Design the moving body of a low linear stage. Datum: mounting plane, centre plane, carriage middle.
- It runs on two rows of 3.5 mm balls, centres ±14.2, height 10, between raceway faces at ±14.6; floor at 3.2. The balls must recirculate through it.
- Ball nut: 24 across, 26 long, nose M20 × 1 × 10, axis height 20.5, shoulder at −10, entered from the motor end.
- Fixed ridge: 35 wide, top at 27.5, split by a channel 29.6 wide.
- A cover strip, 33 wide, arches through: underside 34.65 at the crown, radius 95.
- Table at 37: four M4 on 52 × 46, two 3 mm dowels 46 apart. A clip-on cover closes the rest.
- Sensor flag: two M2.5, 8.4 apart, height 31.7, on the face at 26.8.
- Ball turnaround on each end: two M2 at ±4.2, height 6.1, and two 2 mm pegs at ±12.3, height 5.5.
- Stop plate on the motor end, which takes the blow there across the nut's open bore: two M1.6 at ±12.6, height 15.1.
- Two runners under the strip, standing at height 32.2: 2.5 mm pegs at ±8 along and ±12 across.
- Load 235 N, 163 mm along or 29 mm across; nut thrust up to 0.9 kN; end blow 2.9 kN.
- Greased from one side point; guide life 6,000 km.
- 1,500 yearly.

Balls run directly on this body, so it is 16MnCr5, milled and case-hardened at the grooves. Grooves and nut seat are then ground in one holding, which puts the nut in line with the guide.

The block is 80 mm long for 22 loaded balls a side. Of the 38.3 N m in pitch the end ball takes 65 N, plus 5 N of weight: 70 N, or 99 N at its 45° contact. The grooves ease off by 0.01 mm over their last 5 mm, so balls take load gradually.

The return bores lie lower than the rows, which leaves 1.2 mm of steel under the nut's bore, and 0.9 mm at their flared mouths. A short hoop closes the seat over the nut, beneath the strip.

The table stands on wings outside the strip. Webs 40 mm long and 4.1 mm thick join them over the ridge; half the pitch moment twists each to about 91 MPa. Six pads give the table face.

From the side port, a drilling leads to the nut's neck. Grease runs round it and down a second drilling into each return bore.

CAD program (FreeCAD, mm):

```python
"""Carriage."""

import FreeCAD as App
import Part
from FreeCAD import Vector
from math import cos, radians, sin, sqrt, tan

AXIS_Z = 20.5  # screw and motor
PITCH = {1.6: 0.35, 2: 0.4, 2.5: 0.45, 3: 0.5, 4: 0.7, 5: 0.8}  # ISO coarse threads
BALL_D, ROW_Y, ROW_Z = 3.5, 14.2, 10
ARCH_R, CONTACT_ANGLE, CONTACT_R = 0.52 * BALL_D, 45, BALL_D / 2  # gothic arches; the balls are picked from grades 0.002 apart for a light preload
CROWN, CROWN_L = 0.01, 5  # the carriage's grooves are relieved at their ends, so that a ball takes up its load by degrees
ENTRY, ENTRY_ANGLE = 0.3, 30  # mouths of the grooves and return bores, wider than the turns
TURN_R, TURN_DIP, RETURN_D = 2.8, 20, 3.8  # the turns dip, so that the return bores pass under the nut
TURN_Y, TURN_Z = ROW_Y - TURN_R * cos(radians(TURN_DIP)), ROW_Z - TURN_R * sin(radians(TURN_DIP))
RETURN_Y, RETURN_Z = 2 * TURN_Y - ROW_Y, 2 * TURN_Z - ROW_Z
TURN_SCREW_AT = (4.2, 6.1)
PEG_AT = (12.3, 5.5)
PEG_D = 2
PEG_L = 2
BLOCK_L, BLOCK_W, BLOCK_Z, DECK_Z = 80, 28.2, 3.7, 25.5  # its ends stay low, under the strip's slopes
BRIDGE_L, BRIDGE_Z, BRIDGE_R = 40, 32.2, 3.5
HOOP_L, HOOP_W, HOOP_Z, GAP_W, GAP_X = 22, 17, 33.6, 12, 10  # the hoop closes the nut's seat; beyond it the bores lie open on top
WEB_Z, STRIP_WAY, WEB_R = 28.1, 34.4, 0.5  # the webs pass over the ridge and under the strip
WING_L, WING_IN, WING_OUT, WING_Z, WING_TOP = 64, 19.5, 26.8, 26, 35.1
TABLE_Z, PAD_L, PAD_PITCH, TABLE_HOLE_Y, TABLE_DOWEL_D = 37, 11, 26, 23, 3
CATCH_X, CATCH_Y, CATCH_Z = 19, 26.1, 30.9  # ledges for the cover's snaps
GREASE_X, GREASE_Z = -13.5, 31.4
GREASE_D, GREASE_DIP, GREASE_L, NIPPLE_D, NIPPLE_L, GREASE_PLUG_L = 2, 6, 23.5, 4, 3.5, 2
FLAG_SCREW_X, FLAG_SCREW_Z = 4.2, 31.7
BLOCK_THREAD_L = 5.5
NUT_D, NUT_L, NUT_X, NUT_WAY_D = 24, 26, -10, 13.5  # a screw-in nut; its shoulder lies at NUT_X in the carriage
NOSE_D = 20
NOSE_PITCH = 1
NOSE_EDGE = 0.3
NUT_NOSE_L = 10
NUT_SEAT_L, NUT_ENTRY_D = NUT_L + 1, NUT_D + 0.4  # the seat is ground to H6, in one holding with the ball grooves
STOP_SCREW_AT, STOP_SCREW_D, STOP_THREAD_L = (12.6, 15.1), 1.6, 3.2  # two M1.6 keep the stop plate on; the blow presses it onto the block's end
RAMP_Y = 12
RAMP_PEG_X = 8
RAMP_PEG_D = 2.5
RAMP_PEG_L = 3
X, Y, Z = Vector(1, 0, 0), Vector(0, 1, 0), Vector(0, 0, 1)
SIDES = (-1, 1)


def symmetric(half, x):
    """A polygon square to the travel at x, from its half on the positive side, listed upward."""
    points = [Vector(x, u, v) for u, v in half] + [Vector(x, -u, v) for u, v in reversed(half)]
    return Part.Face(Part.makePolygon(points + points[:1]))


def slab(x0, x1, y0, y1, z0, z1):
    """A box by its faces."""
    return Part.makeBox(abs(x1 - x0), abs(y1 - y0), abs(z1 - z0), Vector(min(x0, x1), min(y0, y1), min(z0, z1)))


def patch(x0, x1, y0, y1, z0, z1, radius):
    """A box by its faces, with its upright edges rounded."""
    box = slab(x0, x1, y0, y1, z0, z1)
    return box.makeFillet(radius, [e for e in box.Edges if e.BoundBox.ZLength > abs(z1 - z0) / 2])


def rods(points, way, d, length):
    # Half a turn brings the seams of the bores along -X to the top, where they lie open
    return [Part.makeCylinder(d / 2, length, p, way).rotated(p, way, 180) for p in points]


def cones(points, way, r1, r2, length):
    return [Part.makeCone(r1, r2, length, p, way).rotated(p, way, 180) for p in points]


def holes(points, way, d, depth, lead_in=0):
    tools = rods(points, way, d, depth)
    if lead_in:
        tools += cones(points, way, d / 2 + lead_in, d / 2, lead_in)
    return tools


def drill_depth(size, thread_l):
    """A blind tapped hole is drilled two pitches deeper than its thread."""
    return thread_l + 2 * PITCH[size]


def tapped(points, way, size, thread_l):
    return holes(points, way, size, thread_l) + holes(points, way, size - PITCH[size], drill_depth(size, thread_l))


def pair(x, y, z):
    return [Vector(x, s * y, z) for s in SIDES]


def gothic_arch(x, way, relief=0):
    """A groove's two flanks at x, about its ball; way 1: it is cut toward +y. The ball touches each flank at the contact angle."""
    shift, angle = ARCH_R - CONTACT_R, radians(CONTACT_ANGLE)
    u, v, r = -way * shift * cos(angle), shift * sin(angle), ARCH_R + relief
    reach = sqrt(r**2 - v**2)
    a, b = Vector(x, u - reach, 0), Vector(x, u + reach, 0)
    return Part.Wire([Part.Arc(a, Vector(x, u, r - v), b).toShape(), Part.Arc(b, Vector(x, u, v - r), a).toShape()])


TABLE_THREADS = [p for s in SIDES for p in pair(s * PAD_PITCH, TABLE_HOLE_Y, TABLE_Z)]
TABLE_DOWELS = pair(0, TABLE_HOLE_Y, TABLE_Z)
FLAG_SCREWS = [Vector(s * FLAG_SCREW_X, WING_OUT, FLAG_SCREW_Z) for s in SIDES]
RAMP_PEGS = [p for s in SIDES for p in pair(s * RAMP_PEG_X, RAMP_Y, BRIDGE_Z)]
PORT, GREASE_WAY = Vector(GREASE_X, -WING_OUT, GREASE_Z), Vector(0, cos(radians(GREASE_DIP)), -sin(radians(GREASE_DIP)))
NOSE_THREAD_L = NUT_NOSE_L + 1.5
NOSE_CORE_L = NOSE_THREAD_L + 2 * NOSE_PITCH
GAP_END_X, GAP_Z = -BRIDGE_L / 2 - GAP_W / 2 - 0.5, AXIS_Z + NUT_WAY_D / 6  # the middle of the round end of the gap over the screw's way, and its floor


def ball_groove(way):
    """A groove of the carriage, about its row: straight in the middle, crowned toward both ends."""
    straight = BLOCK_L / 2 - CROWN_L
    groove = [Part.Face(gothic_arch(-straight, way)).extrude(X * (2 * straight))]
    for end in SIDES:
        groove.append(Part.makeLoft([gothic_arch(end * straight, way), gothic_arch(end * BLOCK_L / 2, way, CROWN)], True, True))
    return groove


def ball_mouths(points, way, d):
    return cones(points, way, d / 2 + ENTRY, 0, (d / 2 + ENTRY) / tan(radians(ENTRY_ANGLE)))


half, side, shoulder = BLOCK_L / 2, BLOCK_W / 2, [Vector(NUT_X, 0, AXIS_Z)]
section = symmetric([(side, BLOCK_Z), (side, WEB_Z), (WING_IN, WEB_Z), (WING_IN, WING_Z), (WING_OUT, WING_Z), (WING_OUT, WING_TOP),
                     (STRIP_WAY / 2, WING_TOP), (STRIP_WAY / 2, BRIDGE_Z)], -WING_L / 2)
carriage = section.extrude(X * WING_L)
carriage = carriage.makeFillet(WEB_R, [e for e in carriage.Edges if e.BoundBox.XLength > WING_L / 2
                                       and WEB_Z - WEB_R < e.CenterOfMass.z < BRIDGE_Z + WEB_R])
for end in SIDES:  # only the bridge joins the wings to the block
    carriage = carriage.cut(patch(end * BRIDGE_L / 2, end * BLOCK_L, -WING_IN, WING_IN, DECK_Z, TABLE_Z, BRIDGE_R))

added = [slab(-half, half, -side, side, BLOCK_Z, DECK_Z),
         slab(-HOOP_L / 2, HOOP_L / 2, -HOOP_W / 2, HOOP_W / 2, BRIDGE_Z, HOOP_Z)]
cuts = []
for s in SIDES:
    for x in (-PAD_PITCH, 0, PAD_PITCH):
        added.append(slab(x - PAD_L / 2, x + PAD_L / 2, s * WING_IN, s * WING_OUT, WING_TOP, TABLE_Z))
    for end in SIDES:
        cuts.append(slab(end * CATCH_X, end * half, s * CATCH_Y, s * WING_OUT, WING_Z, CATCH_Z))
    cuts += [tool.translated(Vector(0, s * ROW_Y, ROW_Z)) for tool in ball_groove(-s)]
carriage = carriage.multiFuse(added).removeSplitter()

cuts += holes(TABLE_THREADS, -Z, 4, TABLE_Z - WING_Z)
cuts += holes(TABLE_DOWELS, -Z, TABLE_DOWEL_D, TABLE_Z - WING_Z)
cuts += holes(RAMP_PEGS, -Z, RAMP_PEG_D, RAMP_PEG_L + 0.3)
cuts += holes([Vector(half, 0, AXIS_Z)], -X, NUT_ENTRY_D, half - NUT_X - NUT_SEAT_L)
cuts += holes([Vector(NUT_X + NUT_SEAT_L, 0, AXIS_Z)], -X, NUT_D, NUT_SEAT_L, lead_in=(NUT_ENTRY_D - NUT_D) / 2)
cuts += holes(shoulder, -X, NOSE_D, NOSE_THREAD_L, lead_in=NOSE_EDGE)
cuts += holes(shoulder, -X, NOSE_D - NOSE_PITCH, NOSE_CORE_L)
cuts += holes(shoulder, -X, NUT_WAY_D, half)

# no feather edges where the bores break out
gap_top = GAP_Z + TABLE_Z - AXIS_Z
gap_start, gap_end = Vector(GAP_END_X, GAP_W / 2, GAP_Z), Vector(GAP_END_X, -GAP_W / 2, GAP_Z)
gap = Part.Wire([
    Part.makeLine(gap_start, Vector(-BLOCK_L, GAP_W / 2, GAP_Z)),
    Part.makeLine(Vector(-BLOCK_L, GAP_W / 2, GAP_Z), Vector(-BLOCK_L, -GAP_W / 2, GAP_Z)),
    Part.makeLine(Vector(-BLOCK_L, -GAP_W / 2, GAP_Z), gap_end),
    Part.Arc(gap_end, Vector(GAP_END_X + GAP_W / 2, 0, GAP_Z), gap_start).toShape(),
])
cuts.append(Part.Face(gap).extrude(Z * (gap_top - GAP_Z)))
cuts.append(patch(GAP_X, half, -GAP_W / 2, GAP_W / 2, GAP_Z, gap_top, BRIDGE_R))

cuts += holes(pair(half, RETURN_Y, RETURN_Z), -X, RETURN_D, BLOCK_L)
for end in SIDES:
    inward = X * -end
    cuts += ball_mouths(pair(end * half, ROW_Y, ROW_Z), inward, BALL_D)
    cuts += ball_mouths(pair(end * half, RETURN_Y, RETURN_Z), inward, RETURN_D)
    cuts += tapped(pair(end * half, *TURN_SCREW_AT), inward, 2, BLOCK_THREAD_L)
    cuts += holes(pair(end * half, *PEG_AT), inward, PEG_D, PEG_L + 0.5)
cuts += tapped(pair(half, *STOP_SCREW_AT), -X, STOP_SCREW_D, STOP_THREAD_L)
cuts += tapped(FLAG_SCREWS, -Y, 2.5, BLOCK_THREAD_L - 0.5)
# Grease runs from the port round the nut's neck, into the nut, and down into both return bores
cuts += holes([PORT], GREASE_WAY, GREASE_D, GREASE_L)
cuts += tapped([PORT], Y, NIPPLE_D, NIPPLE_L + 0.5)
cuts += holes(pair(GREASE_X, RETURN_Y, BLOCK_Z), Z, 2 - PITCH[2], AXIS_Z - BLOCK_Z)
cuts += holes(pair(GREASE_X, RETURN_Y, BLOCK_Z), Z, 2, GREASE_PLUG_L + 0.7)

for tool in cuts:
    carriage = carriage.cut(tool)

result = carriage
Part.show(result)
```
